Two of these carry a stainless paint tank, 95 kg when full, 55 mm above the 8 mm steel deck of a mobile robot. Take the front edge of the tank's floor, on the foot's centreline, as datum. The floor runs 253 mm back from there. M6 screws come up through the deck 12 and 165 mm behind the datum, and can be turned only from below. Outlets under the tank leave 30 mm free on each side of the centreline. On the deck, the round housing of a steering bearing stands 2 mm proud beside one of the feet and leaves only 28 mm on that side. The tank's earth lead ends on the other foot, on the centreline 223 mm behind the datum. Water-based paint will drip here and be hosed off. The shop makes 200 a year.

The two feet share about 930 N, so strength is no issue. What matters is height, corrosion and a thread that needs no spanner on top.

I bend a channel from 3 mm stainless 304, the tank's own family of steel, so it welds to the floor without a coating that paint could lift. The channel is 50 mm wide and 55 high with its open side up. The edges of both legs meet the tank floor, and the flat web lies on the deck. It is 239 mm long, a little shorter than the floor.

The web has two 8.7 mm holes, 153 mm apart, for pressed-in M6 nuts. They must go in before the channel is welded shut against the tank. The inside width of 44 mm leaves room for the press tool. At 50 mm the channel also stays 5 mm clear of the outlets on each side, and 3 mm clear of the bearing housing.

A plain web has nothing to hold the earth lead's lug, so a stainless M5 x 12 weld stud stands on top of it, 223 mm behind the datum. That is 18 mm inside the channel's open rear end, where a spanner reaches the nut. The stud goes on before the channel is welded to the tank. Both feet get one, so they stay the same part; the stud on the foot beside the bearing housing is left unused.

The model, in CadQuery:

```python
"""Tank foot. The datum, the front edge of the tank's floor on the foot's centreline, lies at x = -380, y = 0, z = 385; x runs back and z up."""

import cadquery as cq

DECK_Z = 330
TANK_X0 = -380
TANK_X1 = -127
TANK_Z0 = 385
TANK_SCREW_X = (-368, -215)
EARTH_STUD_X = -157


def channel(width, low, r):
    """A block the length of the foot, from low up to the tank, its two long lower edges rounded to r."""
    x0, x1 = TANK_X0 + 2, TANK_X1 - 12
    return (
        cq.Workplane("XY", origin=(x0, 0, low))
        .box(x1 - x0, width, TANK_Z0 - low, centered=(False, True, False))
        .edges("|X and <Z")
        .fillet(r)
    )


# Bent sheet, 3 thick, inside radius 3
part = channel(50, DECK_Z, 3 + 3).cut(channel(50 - 2 * 3, DECK_Z + 3, 3))

screw_holes = (
    cq.Workplane("XY", origin=(0, 0, DECK_Z))
    .pushPoints([(x, 0) for x in TANK_SCREW_X])
    .circle(8.7 / 2)
    .extrude(3)
)

# Stainless weld stud M5 x 12 for the earth lead: its flange, then its shank, drawn without thread
stud_foot = (EARTH_STUD_X, 0, DECK_Z + 3)
flange = cq.Workplane("XY", origin=stud_foot).circle(6.5 / 2).extrude(1)
shank = cq.Workplane("XY", origin=stud_foot).circle(5 / 2).extrude(12)

result = part.cut(screw_holes).union(flange).union(shank)
```
